A robot's upper arm carries two end stops that meet lugs on the shoulder. This part holds the rubber cap of one stop, and gives way in a crash so that the castings survive.

Heights are from the arm's machined face, outward positive.
- Blind seat in the aluminium arm: 13 H7, from −39 to −11 mm. From −11 to 0 the hole is 16 mm wide.
- Cap: 16 mm across, from 0 to +7 mm, carried by this part alone; its bore is 12.7 mm wide and 6 mm deep.
- The lug pushes sideways on the cap between +2.5 and +7 mm.
- A slow touch leaves no mark on the part.
- A full-speed stop brings 45 J. The part must yield at about 13 kN and take the energy in 3 to 4 mm.
- It must stay in its seat in any position, and be replaceable.
- Coolant may reach it.
- 3,000 a year.

The part has to be a fuse: firm at its seat, and weakest where it has room to bend. I turn it from 42CrMo4, quenched and tempered, because it must stretch without snapping.

- **Root:** 13.03 mm across and 28 mm long, ground. It is 0.03 mm over the nominal hole, so it presses in and needs no screw.
- **Neck:** 10 mm across and 14 mm long, starting where the hole widens. That leaves (16 − 10)/2 = 3 mm of room to each side.
- **Yield:** at an assumed 1,000 MPa the neck yields fully at 10³/6 × 1,000 = 167 N m. The push acts about 15 mm from its lower end, which gives 11 kN. Hardening as it bends should bring it near 13 kN, to be tested.
- **Head:** 13 mm across and 3 mm long, 0.3 mm over the cap's bore, so that the cap grips.

Cones of 0.8 mm lead into the neck at both ends. The whole pin is 45 mm long, and blackened.

Two needs shape its outer end:

- **Room for the head:** the energy needs a bend of 45/167 = 0.27 rad, about 15°. With a 12 mm neck and a 5 mm head, the head's lower edge strikes the rim of the 16 mm hole at about 8°, after 2 mm and half the energy. With 14 mm and 3 mm the edge stays about 0.8 mm above the arm's face, and the neck's side reaches the rim only as the bend ends.
- **Removal:** the seat is blind, so a bent pin can't be driven out from behind. The head's end has an M6 thread, 8 mm deep, to draw it by. I reckon the grip of the press fit at some 12 kN, at a friction of 0.15; a screw of class 12.9 bears 19 kN. The thread's drilled hole ends 4 mm above the neck's lower end, where the pin bends. Round the hole the neck keeps at least 78% of its strength, and sees at most 73% of the bending moment.

CAD program (FreeCAD, mm):

```python
"""Stop pin. z = 0 is the root's inner end, 39 mm below the arm's machined face; z points outward."""

import FreeCAD as App
import Part
from FreeCAD import Vector


class Sizes:
    def __init__(self, root, neck, head):
        self.root, self.neck, self.head = root, neck, head


LEAD = 0.5
PIN_2 = Sizes(root=(13, 28), neck=(10, 14), head=(13, 3))  # the short head clears the hole's rim as the neck bends
PIN_GRIP = 0.03
NECK_EDGE = 0.8
PULL_THREAD = (6, 1, 8)  # M6 in the head's end, to draw a bent pin by: diameter, pitch, depth


def turned(profile):
    """A round body about z from its profile (diameter, z)."""
    points = [Vector(d / 2, 0, z) for d, z in profile]
    face = Part.Face(Part.makePolygon(points + points[:1]))
    return face.revolve(Vector(0, 0, 0), Vector(0, 0, 1), 360)


def pin_length(pin):
    return pin.root[1] + pin.neck[1] + pin.head[1]


def pin_shape(pin):
    """A ground root that is pressed in, the neck that bends, and the head for the cap, with a blind thread in its end."""
    (d, root), (neck, long), head, top, e = pin.root, pin.neck, pin.head[0], pin_length(pin), NECK_EDGE
    d += PIN_GRIP
    outside = [(d - 1, 0), (d, 1), (d, root), (neck + 2 * e, root), (neck, root + e)]
    outside += [(neck, root + long - e), (neck + 2 * e, root + long), (head, root + long)]
    outside += [(head, top - LEAD), (head - 1, top)]
    m, pitch, thread = PULL_THREAD
    core, deep = m - pitch, thread + 3.5 * pitch  # the tap drill's run-out and point
    bore = [(0, 0), (0, top - deep - 0.3 * core), (core, top - deep), (core, top - thread), (m, top - thread), (m, top)]
    return turned(outside + bore[::-1])


result = pin_shape(PIN_2)
Part.show(result)
```
